Mains, data and earth connections of a wafer machine sit together in a recessed bay at its side. The bay needs a back panel that carries them.
- Bay: 160 wide, 200 high inside, made of polypropylene sheets 10 thick. These can be grooved 2 deep to suit the panel, and the joint must be closed.
- Main switch, 230 V: front plate 48 square, body 43 square behind the panel, shaft 6, four M4 screws 36 × 36 apart.
- Mains inlet: barrel 22, front ring 30.
- Data socket and wrist-strap socket: barrels 12, rings 16 and 14.5. The data socket has 12 of thread and a nut 4 high.
- The mains cord must not hang over the switch. Leave at least 10 between neighbouring fittings.
- The panel must insulate, and stand wiping with alcohol and water.
- 40 a year.

PP insulates, stands the wiping and can be welded to the bay, so the panel is routed from PP sheet. It is 164 × 204: 2 go into a groove on every side, and the weld then closes the joint. The data socket's thread and nut would allow a thickness of 12 − 4 = 8; I take 5, which leaves 3 to spare.

From the panel's middle, the switch sits high, at (47, 35), and the mains inlet low, at (9, −66), so the cord hangs below the handle. The data socket is at (5, 0) and the strap's at (43, −57). The closest pair is inlet and strap socket: 35 between centres, less 15 and 7, leaves about 13.

The round holes are 22.3 for the inlet and 12.2 for the sockets. The switch needs only a hole of 10 for its shaft and four of 4.5, since its screws clamp the panel between front plate and body.

CAD program (FreeCAD, mm):

```python
"""Inlet panel."""

import FreeCAD as App
import Part
from FreeCAD import Vector


def row(count, pitch, middle=0):
    return [middle + (k - (count - 1) / 2) * pitch for k in range(count)]


CLEARANCE = {3: 3.4, 4: 4.5, 5: 5.5, 6: 6.6, 8: 9}

REBATE = 2
CONTROL_HOLE = 22.3
BAY_W = 160
BAY_H = 200
BAY_PANEL_T = 5
BAY_PANEL_SIZE = (BAY_W + 2 * REBATE, BAY_H + 2 * REBATE)
ISOLATOR_AT = Vector(47, 35, 0)
ISOLATOR_BOLT_D = 4
ISOLATOR_BOLT_POINTS = [ISOLATOR_AT + Vector(a, b, 0) for a in row(2, 36) for b in row(2, 36)]
INLET_AT = Vector(9, -66, 0)
SOCKET_POINTS = [Vector(5, 0, 0), Vector(43, -57, 0)]
ISOLATOR_HOLE, SOCKET_HOLE = 10, 12.2


def bore(points, d):
    """Cylinders that pass right through the panel."""
    return [Part.makeCylinder(d / 2, BAY_PANEL_T + 2, p - Vector(0, 0, BAY_PANEL_T + 1)) for p in points]


width, height = BAY_PANEL_SIZE
panel = Part.makeBox(width, height, BAY_PANEL_T, Vector(-width / 2, -height / 2, -BAY_PANEL_T))

holes = bore([ISOLATOR_AT], ISOLATOR_HOLE)
holes += bore([INLET_AT], CONTROL_HOLE)
holes += bore(SOCKET_POINTS, SOCKET_HOLE)
holes += bore(ISOLATOR_BOLT_POINTS, CLEARANCE[ISOLATOR_BOLT_D])

result = panel.cut(holes)
Part.show(result)
```
